Inside an elbow's slip clutch, one friction ring has to be squeezed and driven by the shaft sleeve at the same time. Design the piece that does both.

Everything is concentric with the sleeve. The sleeve has two flats 13 mm apart, and the piece must slide along it freely. Its diameter is 16.94 mm up to 1 mm past the friction ring, and 16 mm from there toward the spring. On one side lies a phenolic friction ring, 32 mm outside and 17.15 mm inside. On the other, the outer rim of a disc spring, 31.5 mm across, presses with 1330 N. All this sits in a cup of 34 mm bore that may turn relative to the sleeve.

The clutch slips at 10 N m, and half of this passes through your piece. Axial room for it is 2.5 mm. It runs dry, indoors. Twenty a year.

The piece is a flat washer with a shaped hole. Its 32 mm outside diameter covers the friction ring and supports the spring's rim, and leaves 1 mm all round in the cup.

The hole copies the sleeve's larger section: 17.15 mm round with flats 13.15 mm apart. The 0.15 mm over the flats lets it slide and follow the ring's wear.

Five newton metres go through two flats, about 11 mm long over half the washer's thickness and 9 mm over the rest. Contact gathers toward their ends, and at 2 mm thickness the pressure peaks near 155 MPa. That is comfortable for 7075-T6, so this alloy keeps the washer thin enough for the space.

A laser cuts the round and the keyed hole together from 2 mm sheet, without a broach. Tumbling then takes off the burrs, which would otherwise score the phenolic.

CAD program (OpenSCAD, mm):

```openscad
// Clutch washer.

$fn = 96;

HUB_BORE = 17;
FRICTION_D = 32;
CLUTCH_WASHER_T = 2;
CLUTCH_PLAY = 0.15;
CLUTCH_FLATS = 13;
eps = 0.01;

// Its flats face along y.
module double_d(d, flats) {
    intersection() {
        circle(d = d);
        square([2 * d, flats], center = true);
    }
}

d = FRICTION_D;
thick = CLUTCH_WASHER_T;
shaft = HUB_BORE;
flats = CLUTCH_FLATS;

difference() {
    cylinder(d = d, h = thick);
    translate([0, 0, -eps])
        linear_extrude(thick + 2 * eps)
            double_d(shaft + CLUTCH_PLAY, flats + CLUTCH_PLAY);
}
```
